This is the side of a wheel that can also roll sideways. Fifteen barrel rollers sit round the wheel at 45 degrees to its axle, and one such side holds each end of them. We need 48 a year.

Distances are from the wheel's mid-plane and axis.
- Roller middles: radius 67 mm, every 24 degrees.
- Roller pins: 5 mm, M3 thread in the end. Each end face is centred 15.9 mm from the mid-plane and 15.9 mm clockwise of the roller's middle, seen from outside, and looks outward at 45 degrees.
- Hub: flange face at 22 mm, 56 mm across, with a 24 mm spigot; five M4 threads on a 46 mm circle, one in line with a roller; a 3 mm dowel opposite that one.
- Load on a pin end: 34 N along the pin, 80 N radial, as the floor contact runs almost to the roller's end.
- Room: radius 75 mm, and 27 mm from the mid-plane.

Every pin end needs a face square to it, at 45 degrees to the wheel. I cut a disc from 2 mm 5052-H32 by laser and fold up fifteen tabs, one for each pin. This alloy folds without cracking, and 48 a year pay for no press tool.

A tab is 9 mm wide, and its pin sits 8.6 mm from the bend. If one tab takes the whole 34 N along the pin, it sees 34 x 8.6 / (9 x 2² / 6) = 49 MPa. The radial 80 N lies in the tab's plane and adds 80 x 8.6 / (2 x 9² / 6) = 25 MPa; together that is under half of the sheet's yield. The tab's end is rounded about its 3.4 mm screw hole.

The disc itself has a 60 mm radius, with a sloping tooth at the root of each tab. Its 24.2 mm centre hole sits on the spigot, and five 4.5 mm holes take the screws. These have play, so a reamed 3.05 mm hole on the dowel sets the angle; otherwise the tabs at the two ends of a roller wouldn't line up.

The tooth is the weakest place, not the tab. Behind the bend it narrows to a neck 7.6 mm wide, which lies 35 degrees off the tangent. The radial 80 N acts 7.1 mm from the disc's middle plane and 12 mm from the neck's middle. If the tab stood free, the neck would see 80 x 7.1 x cos 35° / (7.6 x 2² / 6) + 80 x 12 / (2 x 7.6² / 6) = 142 MPa. Where the 34 N pushes the tab outward, it eases this bending but twists the neck, so the total stays about the same. When the wheel drives or brakes the other way, the roller pushes its far tab instead. The pin ties the two tabs together, so it pulls this one inward with half the load, 17 N, at a lever of 9.1 mm about the neck. That adds 17 x 9.1 / (7.6 x 2² / 6) = 31 MPa, 173 MPa in all. That is nine tenths of the sheet's 193 MPa yield: it holds, but with only a tenth to spare.

CAD program (build123d, mm):

```python
"""Left hand plate. Its outer face is z = 0, 24 mm from the wheel's mid-plane, and +z points toward that plane."""

import math
from build123d import *

ROLLERS, ROLLER_ANGLE = 15, 45
ROLLER_CIRCLE = 67  # radius of the rollers' middles
PIN_L = 45
PLATE_T, PLATE_ROOT_R, TAB_W, TOOTH_BACK = 2, 60, 9, 12
HUB_L = 44
HUB_D = 24
HUB_PCD, HUB_SCREWS = 46, 5
DOWEL_HOLE = 3.05
WHEEL_HALF = HUB_L / 2 + PLATE_T
CLEAR = {2.5: 2.9, 3: 3.4, 4: 4.5, 5: 5.5, 6: 6.6}
CUT = Mode.SUBTRACT
Z = Vector(0, 0, 1)


def nearest(sketch, point):
    return sketch.vertices().sort_by_distance(Vector(point))[0]


def bent(plane, points, t):
    """The section of a bent sheet about its middle line; every inner radius is one thickness."""
    line = [Vector(p) for p in points]
    normals = [Z.cross(b - a).normalized() for a, b in zip(line, line[1:])]
    pairs = list(zip([normals[0], *normals], [*normals, normals[-1]]))
    mitres = [(m + n) * (t / 2 / (1 + m.dot(n))) for m, n in pairs]
    with BuildSketch(plane) as section:
        Polygon(*[p - m for p, m in zip(line, mitres)], *[p + m for p, m in zip(line, mitres)][::-1], align=None)
        for p, mitre, (m, n) in list(zip(line, mitres, pairs))[1:-1]:
            inward = math.copysign(1, m.cross(n).Z)
            fillet(nearest(section, p + mitre * inward), t)
            fillet(nearest(section, p - mitre * inward), 2 * t)
    return section.sketch


hand = -1

slant = math.radians(ROLLER_ANGLE)
along, rise = math.cos(slant), math.sin(slant)
reach = (HUB_L / 2 - PIN_L / 2 * rise) / rise  # from the inner corner of the bend to the pin
corner = PIN_L / 2 * along - reach * along
start = corner - PLATE_T * math.tan(slant / 2)
middle = Vector(corner + PLATE_T / 2 * math.tan(slant / 2), PLATE_T / 2)
tab_way = Vector(along, rise)
tip = middle + tab_way * (reach + TAB_W)
pin_at, pin_way = Vector(ROLLER_CIRCLE, -hand * PIN_L / 2 * along, WHEEL_HALF - PIN_L / 2 * rise), Vector(0, -hand * rise, -along)
inner, outer, side = ROLLER_CIRCLE - TAB_W / 2, ROLLER_CIRCLE + TAB_W / 2, -hand
with BuildPart() as tab:
    section = bent(Plane.YZ.offset(ROLLER_CIRCLE), [(side * (start - 1), PLATE_T / 2), (side * middle.X, middle.Y), (side * tip.X, tip.Y)], PLATE_T)
    extrude(section, TAB_W / 2, both=True)
    with BuildSketch(Plane(pin_at, x_dir=(0, side * along, rise), z_dir=pin_way)):
        Rectangle(2 * TAB_W, 2 * TAB_W, align=(Align.MIN, Align.CENTER))
        Circle(TAB_W / 2, mode=CUT)
        Circle(CLEAR[3] / 2)
    extrude(amount=2 * PLATE_T, both=True, mode=CUT)
with BuildSketch() as tooth:
    outline = [(inner - 8, side * (start - 2)), (inner, side * (start - 2)), (inner, side * (start - 1)), (outer, side * (start - 1)),
               (outer, side * (start - 5)), (inner - 8, side * (start - 5 - TOOTH_BACK))]
    Polygon(*outline[::-side], align=None)
    fillet(nearest(tooth, outline[4]), 4)
with BuildPart() as plate:
    with BuildSketch():
        Circle(PLATE_ROOT_R)
        with PolarLocations(0, ROLLERS):
            add(tooth.sketch)
        Circle(HUB_D / 2 + 0.1, mode=CUT)
        with PolarLocations(HUB_PCD / 2, HUB_SCREWS):
            Circle(CLEAR[4] / 2, mode=CUT)
        with Locations((-HUB_PCD / 2, 0)):
            Circle(DOWEL_HOLE / 2, mode=CUT)
    extrude(amount=PLATE_T)
    with PolarLocations(0, ROLLERS):
        add(tab.part)

result = plate.part
```
